Rain must not enter a cabinet where its mast passes through the deck. The deck has a 208 mm square opening. A flat steel collar, 270 mm square, covers it in two halves with a 4 mm seam across the middle. Once the collar is on, sealant closes this seam and the joint round the mast. You design the seal between deck and collar.

From the opening's centre, eight M6 screws stand at (±122, ±60) and (±60, ±122) mm. On each, a washer of 18 mm outside diameter and 1.6 mm thickness lies between deck and collar and sets the gap. The washers should stay in place while the collar is fitted.

The seal goes on first. After that the mast is lowered through it, with a foot 200 mm square. Outdoor use, -20 to 65 °C. 40 a year.

As the seal is in place before the mast arrives, it can be one closed frame. It then runs unbroken under the collar's seam. It is laser cut from self-adhesive closed-cell EPDM foam; 40 a year do not need a die.

The foam is 2.5 mm thick. The washers hold the gap at 1.6 mm, which squeezes it by 36% however hard the screws are tightened.

The outside follows the collar at 270 mm. The inside is 212 mm square, 2 mm back from the deck's edge all round and 6 mm clear of the passing foot on each side. The holes are 17.6 mm, so the foam grips the 18 mm washers. Inside each hole 7 mm of foam remain, and 4 mm outside it.

CAD program (build123d, mm):

```python
"""Collar gasket."""

from build123d import *

HATCH = 208  # opening that the mast's foot passes
COLLAR = 270
COLLAR_SCREWS = (244, 120)
LARGE_WASHER = (18, 6.4, 1.6)
GASKET_T = 2.5
SIDES = (-1, 1)


def grid(pitch, centre=(0, 0)):
    """The four corners of a hole pattern."""
    return [(centre[0] + i * pitch[0] / 2, centre[1] + j * pitch[1] / 2) for i in SIDES for j in SIDES]


COLLAR_HOLES = grid(COLLAR_SCREWS) + grid(COLLAR_SCREWS[::-1])
outside = (COLLAR, COLLAR)
inside = (HATCH + 4, HATCH + 4)
holes = COLLAR_HOLES
radius = 8
spacer = LARGE_WASHER[0]

with BuildPart() as gasket:
    with BuildSketch():
        RectangleRounded(*outside, 12)
        RectangleRounded(*inside, radius, mode=Mode.SUBTRACT)
        with Locations(*holes):
            Circle(spacer / 2 - 0.2, mode=Mode.SUBTRACT)
    extrude(amount=GASKET_T)

result = gasket.part
```
